The plant's exhaust duct has to be pushed onto the back of our solvent cabinet and clamped there. Design the spigot.

- Duct: 4 in, fits over 101.6 outside diameter, and needs at least 50 of straight length for the sleeve and its clamp.
- Cabinet: 2 mm stainless 304 back wall with a round hole of 98.4. The spigot stands square on the outer face, concentric with the hole, and must be tight to it.
- Flow: 119 m³/h of air with solvent vapour, at up to 250 Pa suction.
- Room: pipe fittings nearby stand 108 out from the wall; do not reach further than they do.

Two per system, 60 a year.

The duct fixes the outside at 101.6, which is a stock tube size. So I saw the part from 4 in 304 tube and weld it to the wall, with no turning or rolling.

A 1.6 wall gives a bore of 101.6 - 3.2 = 98.4, equal to the hole. The air meets no step, and the tube's end stands on solid sheet all round for the weld. At 119 m³/h the speed in the bore is 4.3 m/s.

The length is 60: the 50 that the sleeve and clamp need, and 10 to keep them off the weld. That stays well inside the 108 of the fittings nearby.

There is no bead or flange. The clamp holds the duct, and 250 Pa pulls with only about 2 N. After welding the part is passivated with the cabinet.

CAD program (build123d, mm):

```python
"""Exhaust collar."""

from build123d import *

EXHAUST_D = 101.6
EXHAUST_WALL = 1.6
EXHAUST_L = 60


def outline(*corners):
    """A closed sketch through (x, y) or (x, y, radius); a negative radius is a chamfer."""
    with BuildSketch() as sketch:
        Polygon(*[corner[:2] for corner in corners], align=None)
        for x, y, radius in [corner for corner in corners if len(corner) == 3]:
            vertex = sketch.vertices().sort_by_distance((x, y, 0))[0]
            fillet(vertex, radius) if radius > 0 else chamfer(vertex, -radius)
    return sketch.sketch


def turned(*profile, mode=Mode.ADD):
    """Revolves a profile of (radius, z) about Z."""
    revolve(Plane.XZ * outline(*profile), Axis.Z, mode=mode)


def ring(inner, outer, z0, z1, mode=Mode.ADD):
    turned((inner / 2, z0), (outer / 2, z0), (outer / 2, z1), (inner / 2, z1), mode=mode)


with BuildPart() as part:
    ring(EXHAUST_D - 2 * EXHAUST_WALL, EXHAUST_D, 0, EXHAUST_L)

result = part.part
```
